The head of a robot's wrist nods on a fixed housing and carries the tool's drive. Datum: nodding axis y crosses tool axis x (mm).
- Bearing and seal: 62 outside, y 58–78.
- Tool drive: face x 133, spigot 110, twelve M5 on 137 circle from 15°, 6 pin z −68.5.
- Mitre gears meet at x 96; cartridge 40 across, y 29–74, flange 56 to y 78, four M4 on 48 circle from 0°.
- Gears y 85–97: 45 across at x 0/96; 57 at x 48, on 12 pin 15 deep.
- Gear cover: y 102.6; M5 at x/z −14/±28, 57/±35, 122/±28.
- Side arm: face y −111; M8 at x 98, z ±15/±44; 8 pins z ±29.5.
- Clear the fixed drive: radius 83 about y, y −106 to −38.
- 675 N m nodding, 395 spinning; splashes; 1,500 a year.

The head has to hold the fixed housing from both ends of the nodding axis, yet a closed fork couldn't be slipped over it. So this body is an L: it goes onto the bearing from one side, and the separate side arm completes the fork at y −111.

The yoke between them is 22 mm thick and starts at x 87, which clears the fixed drive by 4 mm. At the joint, 675 N m on a 98 mm lever is 6.9 kN across four M8 and two pins.

A356 keeps the moving mass low. It is sand cast, with a core for the mitre gears' room, which opens toward the tool drive.

The three spur gears lie in one milled pocket, with its floor at y 82, so a single flat cover closes them. The cartridge's bore and the idler's pin hole are machined from that same side, as their centres set the gears' mesh. Threaded ports serve both grease rooms.

The part in CadQuery (millimetres):

```python
"""Swing body."""

import math
import cadquery as cq

X, Y, Z = (1, 0, 0), (0, 1, 0), (0, 0, 1)
BACK_Y, BACK_Z = (0, -1, 0), (0, 0, -1)
STOCK = 3
DRAFT = 1
LEAD_IN = 0.5
PITCH = {4: 0.7, 5: 0.8, 8: 1.25}
TAP_DRILL = {4: 3.3, 5: 4.2, 8: 6.8}
PIN_PRESS = 0.03
GREASE_THREAD = 8
JOURNAL_Y = (56, 78)
SWING_Y = (58, 103)
GEAR_FLOOR_Y = 82
YOKE_X = (87, 109)
YOKE_END = -111
TWIST_X = 133
GEAR_COVER = [(-30, -20), (-20, -36), (56, -43), (132, -36), (132, 36), (56, 43), (-20, 36), (-30, 20)]
GEAR_COVER_SCREWS = [(x, s * z) for x, z in ((-14, 28), (57, 35), (122, 28)) for s in (-1, 1)]
YOKE_SCREWS = [(98, z) for z in (-44, -15, 15, 44)]
YOKE_DOWELS = [(98, z) for z in (-29.5, 29.5)]
CARTRIDGE_D, CARTRIDGE_Y, CARTRIDGE_FLANGE, CARTRIDGE_BOLT_R = 40, (29, 74), 56, 24  # its bore passes the mitre gear; y of its end and of its seat


class Gear:
    def __init__(self, module, teeth):
        self.module = module
        self.teeth = teeth

    @property
    def r(self):
        return self.module * self.teeth / 2

    @property
    def tip(self):
        return self.module * (self.teeth + 2)


class Reducer:
    """A reducer unit: its case stands on z = 0, and its output faces along z."""

    def __init__(self, r, bolt_r, bolts, spigot, case_dowel):
        self.r = r
        self.bolt_r = bolt_r
        self.bolts = bolts
        self.spigot = spigot
        self.case_dowel = case_dowel


TWIST_REDUCER = Reducer(75, 68.5, 12, spigot=110, case_dowel=6)
SPIGOT_H = 5
CROSS_GEAR, IDLER = Gear(1.5, 28), Gear(1.5, 36)
IDLER_X = CROSS_GEAR.r + IDLER.r
CROSS_X = 2 * IDLER_X
WRIST_DOWEL = (8, 20)
IDLER_PIN = (12, 36)
DIAMOND_PIN = {12: 24, 8: 20, 6: 16}  # diameter: length. Beside a spigot or a round dowel it only clocks, and leaves their distance free
IDLER_PIN_DEPTH = 15.2
GASKET_GAP = 0.4


def outline(points):
    """A polygon with its corners rounded by a point's third number."""
    corners = [p[:2] for p in points]
    sketch = cq.Sketch().polygon(corners + corners[:1])
    for p in points:
        if len(p) > 2:
            sketch = sketch.reset().vertices(cq.selectors.NearestToPointSelector((p[0], p[1], 0))).fillet(p[2])
    return sketch.reset()


def block(x, y, z):
    """A box from its ranges in x, y and z."""
    return cq.Workplane("XY", origin=(x[0], y[0], z[0])).box(x[1] - x[0], y[1] - y[0], z[1] - z[0], centered=False)


def drafted(x, y, height):
    """A box from the parting plane z = 0, with draft both ways."""
    half = (
        cq.Workplane("XY")
        .center((x[0] + x[1]) / 2, (y[0] + y[1]) / 2)
        .rect(x[1] - x[0], y[1] - y[0])
        .extrude(height, taper=DRAFT)
    )
    return half.union(half.mirror("XY"))


def cutters(profile, points, out):
    """Revolves a profile of (radius, z) and puts it at each point, with its z along out."""
    tool = cq.Workplane("XZ").polyline(profile).close().revolve(360, (0, 0, 0), (0, 1, 0)).val()
    return cq.Workplane("XY").newObject([tool.moved(cq.Plane(p, normal=out).location) for p in points])


def bore(at, out, d, depth, fit=False):
    """A round seat from its mouth inward; a fit gets a lead-in."""
    r = d / 2
    mouth = [(r, -LEAD_IN), (r + LEAD_IN, 0), (0, 0)] if fit else [(r, 0), (0, 0)]
    return cutters([(0, -depth), (r, -depth), *mouth], [at], out)


def holes(points, out, kind, d, depth, point=140):
    """Like holes: "drill", "ream" or "tap"."""
    drill, deep = d, depth
    if kind == "tap":
        drill, deep = TAP_DRILL[d], depth + 3 * PITCH[d]
    elif kind == "ream":
        drill, deep = round(d - 0.3, 1), depth + 1
    profile = [(0, -deep - drill / 2 * math.tan(math.radians(90 - point / 2))), (drill / 2, -deep)]
    if kind != "drill":
        profile += [(drill / 2, -depth), (d / 2, -depth)]
    return cutters(profile + [(d / 2, 0), (0, 0)], points, out)


def swing_pattern():
    gear_arm = (
        cq.Workplane("XZ", origin=(0, 120, 0))
        .polyline([*GEAR_COVER[:4], (134, 0), *GEAR_COVER[4:], (-32, 0)])
        .close()
        .offset2D(1, "intersection")
        .extrude(80)
        .edges("|Y")
        .fillet(6)
    )
    hub = (
        cq.Workplane("XY")
        .placeSketch(outline([(0, 40), (45, 40), (45, 84, 6), (30, 100), (0, 100)]))
        .revolve(360, (0, 0, 0), (0, 1, 0))
    )
    gear_arm = gear_arm.union(hub).intersect(drafted((-60, 150), (SWING_Y[0] - STOCK, SWING_Y[1] + STOCK), 50))

    half = [(-120, 58), (-72, 58, 30), (-42, 43, 30), (80, 34)]
    yoke_side = (
        cq.Workplane("YZ", origin=(80, 0, 0))
        .placeSketch(outline(half + [(q[0], -q[1], *q[2:]) for q in half[::-1]]))
        .extrude(40)
    )
    yoke = drafted(YOKE_X, (YOKE_END - STOCK, SWING_Y[0] + 10), 60).intersect(yoke_side)

    twist_flange = (
        cq.Workplane("XY")
        .placeSketch(outline([(94, 0), (96, 44), (106, TWIST_REDUCER.r, 3), (TWIST_X + 5, TWIST_REDUCER.r), (TWIST_X + 5, 0)]))
        .revolve(360, (0, 0, 0), (1, 0, 0))
    )
    mitre_housing = (
        cq.Workplane("XY", origin=(CROSS_X, 0, 0))
        .placeSketch(outline([(0, -28), (28, -27, 5), (28, SWING_Y[0] + 5), (0, SWING_Y[0] + 5)]))
        .revolve(360, (0, 0, 0), (0, 1, 0))
    )
    return (
        gear_arm.union(yoke)
        .union(twist_flange)
        .intersect(drafted((-100, TWIST_X + 3.5), (-150, 150), 100))
        .union(mitre_housing)
    )


def swing_room():
    return (
        cq.Workplane("XZ", origin=(0, CARTRIDGE_Y[0], 0))
        .placeSketch(outline([(CROSS_X - 22, -22, 21), (TWIST_X + 6, -22), (TWIST_X + 6, 22), (CROSS_X - 22, 22, 21)]))
        .extrude(51)
    )


def gear_pocket():
    """Overlapping circles, blended where they meet."""
    meeting = cq.selectors.BoxSelector((10, 5, -1), (80, 25, 1)) + cq.selectors.BoxSelector((10, -25, -1), (80, -5, 1))
    return (
        cq.Sketch()
        .circle(CROSS_GEAR.tip / 2 + 2)
        .push([(IDLER_X, 0)])
        .circle(IDLER.tip / 2 + 2)
        .reset()
        .push([(CROSS_X, 0)])
        .circle(CARTRIDGE_FLANGE / 2 + 1)
        .reset()
        .clean()
        .vertices(meeting)
        .fillet(5)
        .reset()
    )


def make_swing_body():
    body = swing_pattern().cut(swing_room())

    # twist reducer face, seat, bolts and case dowel
    bolt_r = TWIST_REDUCER.bolt_r
    angles = [math.radians((360 * k + 180) / TWIST_REDUCER.bolts) for k in range(TWIST_REDUCER.bolts)]
    bolts = [(TWIST_X, bolt_r * math.sin(a), bolt_r * math.cos(a)) for a in angles]
    dowel = TWIST_REDUCER.case_dowel
    body = (
        body.cut(block((TWIST_X, TWIST_X + 6), (-78, SWING_Y[1] + 6), (-78, 78)))
        .cut(bore((TWIST_X, 0, 0), X, TWIST_REDUCER.spigot, SPIGOT_H + 1, fit=True))
        .cut(holes(bolts, X, "tap", 5, 12))
        .cut(holes([(TWIST_X, 0, -bolt_r)], X, "ream", dowel, DIAMOND_PIN[dowel] / 2 + 1))
    )

    # cover face, gear pocket and cover screws
    cover_y = SWING_Y[1] - GASKET_GAP
    cover_face = (
        cq.Workplane("XZ", origin=(0, cover_y, 0))
        .polyline(GEAR_COVER)
        .close()
        .offset2D(5, "intersection")
        .extrude(-(STOCK + 1))
    )
    pocket = (
        cq.Workplane("XZ", origin=(0, GEAR_FLOOR_Y, 0))
        .placeSketch(gear_pocket())
        .extrude(-(SWING_Y[1] - GEAR_FLOOR_Y))
    )
    body = (
        body.cut(cover_face)
        .cut(pocket)
        .cut(holes([(x, cover_y, z) for x, z in GEAR_COVER_SCREWS], Y, "tap", 5, 13))
    )

    # pilot, flange recess, seat and screws for the cartridge, and the idler pin
    seat_y, r = CARTRIDGE_Y[1], CARTRIDGE_BOLT_R
    cartridge_screws = [(CROSS_X + u, seat_y, v) for u, v in ((r, 0), (0, r), (-r, 0), (0, -r))]
    body = (
        body.cut(holes([(CROSS_X, GEAR_FLOOR_Y, 0)], Y, "drill", 22, GEAR_FLOOR_Y - CARTRIDGE_Y[0] + 3))
        .cut(bore((CROSS_X, GEAR_FLOOR_Y, 0), Y, CARTRIDGE_FLANGE + 1, GEAR_FLOOR_Y - seat_y))
        .cut(bore((CROSS_X, seat_y, 0), Y, CARTRIDGE_D, seat_y - CARTRIDGE_Y[0] + 1, fit=True))
        .cut(holes(cartridge_screws, Y, "tap", 4, 10))
        .cut(holes([(IDLER_X, GEAR_FLOOR_Y, 0)], Y, "ream", IDLER_PIN[0] - PIN_PRESS, IDLER_PIN_DEPTH))
    )

    # inner face, support bearing seat and gear passage
    inner_face = block((-56, 54), (SWING_Y[0] - STOCK - 1, SWING_Y[0]), (-56, 56)).edges("|Y").fillet(9)
    body = (
        body.cut(inner_face)
        .cut(bore((0, SWING_Y[0], 0), BACK_Y, 62, JOURNAL_Y[1] - SWING_Y[0], fit=True))
        .cut(bore((0, JOURNAL_Y[1], 0), BACK_Y, 52, GEAR_FLOOR_Y - JOURNAL_Y[1] + 0.5))
    )

    # yoke end, screws and dowels
    body = (
        body.cut(block((YOKE_X[0] - 2, YOKE_X[1] + 2), (YOKE_END - 6, YOKE_END), (-60, 60)))
        .cut(holes([(x, YOKE_END, z) for x, z in YOKE_SCREWS], BACK_Y, "tap", 8, 22))
        .cut(holes([(x, YOKE_END, z) for x, z in YOKE_DOWELS], BACK_Y, "ream", WRIST_DOWEL[0], WRIST_DOWEL[1] / 2))
    )

    # the thread of a nipple or plug, and the drilling from it to the gears
    for port, out, length in (
        ((TWIST_X - 14, -TWIST_REDUCER.r, 0), BACK_Y, 56),
        ((CROSS_X, 93, -41), BACK_Z, 19),
        ((0, 93, -41), BACK_Z, 19),
    ):
        body = body.cut(holes([port], out, "drill", TAP_DRILL[GREASE_THREAD], length))
        body = body.cut(holes([port], out, "tap", GREASE_THREAD, 11))
    return body


result = make_swing_body()
```
